This link joins a probe's hub to a spring-loaded wheel that follows the duct wall. Four a probe, 240 a year.

Measure x from the hub pivot; the wheel's axle is at x 53.

At the hub it straddles a lug that is 14.5 wide over its bushes and reaches 8 mm beyond the pivot and 5 to each side. A 4 mm pin with a 26 mm grip goes through link and lug. At the wheel, a 4 mm shoulder screw with a 40 mm grip carries, from the middle outward, the wheel (34 across, 15.5 wide over its spacers), then a second link, 27.5 wide over its bushes, with an end of 4 mm radius. That link folds through 86° about the axle.

Two more links a probe are this one with an 8.5 mm hole drilled through the face, at x 24 and y 9.25 on one, y -9.25 on the other. On these a sensor box must fit on the outer face, on the hole's side, with its post through the hole: M2 screws at x 26.5 and 42.5, y ±15.5.

The wheel presses with up to 85 N. Water, silt and knocks on joints in the duct are normal.

Pin grips of 26 and 40 mm make this a stepped plate: 26 wide at the hub, 40 from x 19 on. One wide piece with a fork at each end keeps both axes parallel, where a pair of strips could skew. I mill it from 7075-T6 and finish the pivot holes in a jig.

Strength hardly matters: 85 N on the two cheeks beside the axle, 49 mm² net, is under 2 MPa. The 8 mm thickness gives 2 mm of metal round each 4 mm hole, with round ends.

The hub slot is 14.7 wide and runs to x 10, since the lug's corner swings at 9.4 mm. The wheel slot is 15.7 wide from x 33.5, 2.5 mm clear of the tyre. From x 46 it widens to 27.7 for the second link. Inner corners are R2.2 for the cutter. Four blind M2 holes, 5 deep, take the box on either side. The hole for its post isn't in this part; it is drilled only in the two links that carry a box.

The part in CadQuery (millimetres):

```python
"""Inner link."""

import cadquery as cq

EDGE = 0.5  # radius at the slots' open ends
LEAD_IN = 0.3  # chamfer of the pivot and axle holes
PITCH = {2: 0.4, 2.5: 0.45, 3: 0.5, 4: 0.7, 6: 1, 8: 1.25}  # ISO coarse threads
LINK_L = 53
LINK_T, LINK_W, KNEE_W, KNEE_FROM, SLOT_R = 8, 26, 40, 19, 2.2
LUG_SLOT_W, LUG_SLOT_L, WHEEL_SLOT_W, WHEEL_SLOT_L, FORK_SLOT_W, FORK_SLOT_L = 14.7, 10, 15.7, 19.5, 27.7, 7
PIN_D = 4
BOX_SCREW_X, BOX_SCREW_Y, BOX_SCREW_DEPTH = (26.5, 42.5), 15.5, 5


def tap_drill(size):
    return {8: 6.8}.get(size, round(size - PITCH[size], 2))


def tapped_hole(body, points, z, size, depth):
    return (
        body.copyWorkplane(cq.Workplane("XY", origin=(0, 0, z)))
        .pushPoints(points)
        .hole(size, depth)
        .pushPoints(points)
        .hole(tap_drill(size), depth + 3 * PITCH[size])
    )


def seat_holes(body, x, width, diameter):
    for plane, y in (("XZ", -width / 2), ("ZX", width / 2)):
        body = body.copyWorkplane(cq.Workplane(plane, origin=(x, y, 0))).cskHole(
            diameter, diameter + 2 * LEAD_IN, 90, width / 2
        )
    return body


def link_plan():
    """A link seen on its face: forked at the pivot for the lug, and at the knee for the wheel."""
    tip = LINK_T / 2
    side = [
        (LUG_SLOT_L, LUG_SLOT_W / 2, SLOT_R),
        (-tip, LUG_SLOT_W / 2, EDGE),
        (-tip, LINK_W / 2, 0),
        (KNEE_FROM, LINK_W / 2, SLOT_R),
        (KNEE_FROM, KNEE_W / 2, 1),
        (LINK_L + tip, KNEE_W / 2, 0),
        (LINK_L + tip, FORK_SLOT_W / 2, EDGE),
        (LINK_L - FORK_SLOT_L, FORK_SLOT_W / 2, SLOT_R),
        (LINK_L - FORK_SLOT_L, WHEEL_SLOT_W / 2, 0),
        (LINK_L - WHEEL_SLOT_L, WHEEL_SLOT_W / 2, SLOT_R),
    ]
    corners = [(x, -y, r) for x, y, r in side] + side[::-1]
    plan = cq.Workplane("XY").polyline([c[:2] for c in corners]).close().extrude(LINK_T, both=True)
    for x, y, radius in corners:
        if radius:
            plan = plan.edges("|Z").edges(cq.selectors.NearestToPointSelector((x, y, 0))).fillet(radius)
    return plan


BOX_HOLES = [(x, s * BOX_SCREW_Y) for s in (1, -1) for x in BOX_SCREW_X]

link = (
    cq.Workplane("XZ")
    .center(LINK_L / 2, 0)
    .slot2D(LINK_L + LINK_T, LINK_T)
    .extrude(KNEE_W, both=True)
    .intersect(link_plan())
)
link = seat_holes(link, 0, LINK_W, PIN_D)
link = seat_holes(link, LINK_L, KNEE_W, PIN_D)
link = tapped_hole(link, BOX_HOLES, LINK_T / 2, 2, BOX_SCREW_DEPTH)

result = link
```
